Design the post that joins a camera arm to the base of a climbing robot; 60 a year, under covers.

Frame: x from the centreline, y aft from the scanner's axis, z off the wall, mm.
- It stands on two motor mounts, tops at z 61: M4 at (±54, 86) and (±54, 137), 3 mm pins at (±54, 108).
- The arm's two spars lie on it at x ±41. M4 screws come from outside at y 82 and 95, z 192 and 215, with no access behind them.
- A battery, 74 mm wide and up to z 110, slides through fore and aft. Cables cross above it.
- A radio is fixed on the right side: M3 at y 91 and 133, z 86.
- Above z 140 the covers leave y 67 to 109.
- Loads at the arm's end: 100 N toward the wall at y −260, or 150 N aft at z 293.

The battery has to pass between the feet, so the post is a portal: a channel above, two legs below. I fold it from 3 mm 5052 aluminium. The sides stand 82 mm apart outside, which leaves 1 mm beside the battery.

The channel's web closes the front from z 124 up. That is 14 mm over the battery, enough for the cables. Two windows of 44 × 34 mm lighten the web by 22 g. No wire goes through them, as the covers stand 1 mm ahead of the web: the arm's wires come over its top and run down behind it.

The legs are 61 mm deep at the bottom, to spread the foot bolts, and narrow to fit inside the covers. The feet turn outward onto the mounts. Either load puts about 34 N m on them, or 300 N per bolt at 56 mm. The bolt stands 10 mm from the bend. If 20 mm of foot shares this, it sees about 100 N/mm², against a yield of 160.

The spar screws can't be reached from behind, so their holes take clinch nuts. The radio's are tapped.

The part in CadQuery (millimetres):

```python
"""Mast. The boom's foot: a channel that stands on both motor mounts."""

import cadquery as cq

CLINCH_HOLE = 5.4
M3_CLEAR = 3.4
M4_CLEAR = 4.5
CHASSIS_Z = 16
CHASSIS_T = 3
DECK = CHASSIS_Z + CHASSIS_T
MAST_T, MAST_HALF, MAST_Y, MAST_REAR, MAST_TOP, MAST_FOOT_Y, MAST_FOOT_X = 3, 41, 68, 106, 222, (81, 142), 63
MAST_WEB_Z, MAST_WINDOW, MAST_WINDOWS_Z = 124, (44, 34), (152, 197)  # the battery and the looms pass under the web
SPAR_SCREWS = [(y, z) for y in (82, 95) for z in (192, 215)]
AXLE_Y = 130
DRIVE_X = 50
MOUNT_H = 42
MOUNT_T = 8
MOUNT_SCREWS = (-44, 7)
MOUNT_DOWELS = (-52, -22)
MODULE_AT, MODULE_SCREWS = (112, 86), (-21, 21)  # the radio on the mast: (y, z), and y of its screws from there


def both(x, y):
    return [(x, y), (-x, y)]


MOUNT_MIDDLE = DRIVE_X + MOUNT_T / 2
MOUNT_BOLTS, MOUNT_PINS = ([p for x in row for p in both(MOUNT_MIDDLE, AXLE_Y + x)] for row in (MOUNT_SCREWS, MOUNT_DOWELS))
MAST_PINS = MOUNT_PINS[2:]

t, foot, (front, rear) = MAST_T, DECK + MOUNT_H, MAST_FOOT_Y
inside = MAST_HALF - t
bend_x, bend_y = MAST_HALF - 2 * t, MAST_Y + 2 * t

channel = (
    cq.Workplane("XY", origin=(0, 0, foot + 2 * t))
    .moveTo(-MAST_HALF, rear)
    .lineTo(-MAST_HALF, bend_y)
    .tangentArcPoint((-bend_x, MAST_Y), relative=False)
    .lineTo(bend_x, MAST_Y)
    .tangentArcPoint((MAST_HALF, bend_y), relative=False)
    .lineTo(MAST_HALF, rear)
    .lineTo(inside, rear)
    .lineTo(inside, bend_y)
    .tangentArcPoint((bend_x, MAST_Y + t), relative=False)
    .lineTo(-bend_x, MAST_Y + t)
    .tangentArcPoint((-inside, bend_y), relative=False)
    .lineTo(-inside, rear)
    .close()
    .extrude(MAST_TOP - foot - 2 * t)
)

side_profile = (
    cq.Workplane("YZ")
    .polyline([
        (front, 0), (rear, 0), (rear, 102), (MAST_REAR, 134),
        (MAST_REAR, MAST_TOP), (0, MAST_TOP), (0, MAST_WEB_Z), (front, MAST_WEB_Z),
    ])
    .close()
    .extrude(MAST_FOOT_X, both=True)
    .edges("|X").fillet(4)
)

right_foot = (
    cq.Workplane("XZ", origin=(0, front, 0))
    .moveTo(inside, foot + 3 * t)
    .lineTo(inside, foot + 2 * t)
    .tangentArcPoint((inside + 2 * t, foot), relative=False)
    .lineTo(MAST_FOOT_X, foot)
    .lineTo(MAST_FOOT_X, foot + t)
    .lineTo(MAST_HALF + t, foot + t)
    .tangentArcPoint((MAST_HALF, foot + 2 * t), relative=False)
    .lineTo(MAST_HALF, foot + 3 * t)
    .close()
    .extrude(front - rear)
)

windows = (
    cq.Workplane("XZ", origin=(0, MAST_Y, 0))
    .pushPoints([(0, z) for z in MAST_WINDOWS_Z])
    .rect(*MAST_WINDOW)
    .extrude(-t)
    .edges("|Y").fillet(12)
)

spar_holes = cq.Workplane("YZ").pushPoints(SPAR_SCREWS).circle(CLINCH_HOLE / 2).extrude(MAST_HALF, both=True)
bolt_holes = cq.Workplane("XY", origin=(0, 0, foot)).pushPoints(MOUNT_BOLTS).circle(M4_CLEAR / 2).extrude(t)
pin_holes = cq.Workplane("XY", origin=(0, 0, foot)).pushPoints(MAST_PINS).circle(M3_CLEAR / 2).extrude(t)
module_holes = (
    cq.Workplane("YZ", origin=(-MAST_HALF, 0, 0))
    .pushPoints([(MODULE_AT[0] + dy, MODULE_AT[1]) for dy in MODULE_SCREWS])
    .circle(3 / 2)
    .extrude(t)
)

result = (
    channel.intersect(side_profile)
    .union(right_foot)
    .union(right_foot.mirror("YZ"))
    .cut(windows)
    .cut(spar_holes)
    .cut(bolt_holes)
    .cut(pin_holes)
    .cut(module_holes)
)
```
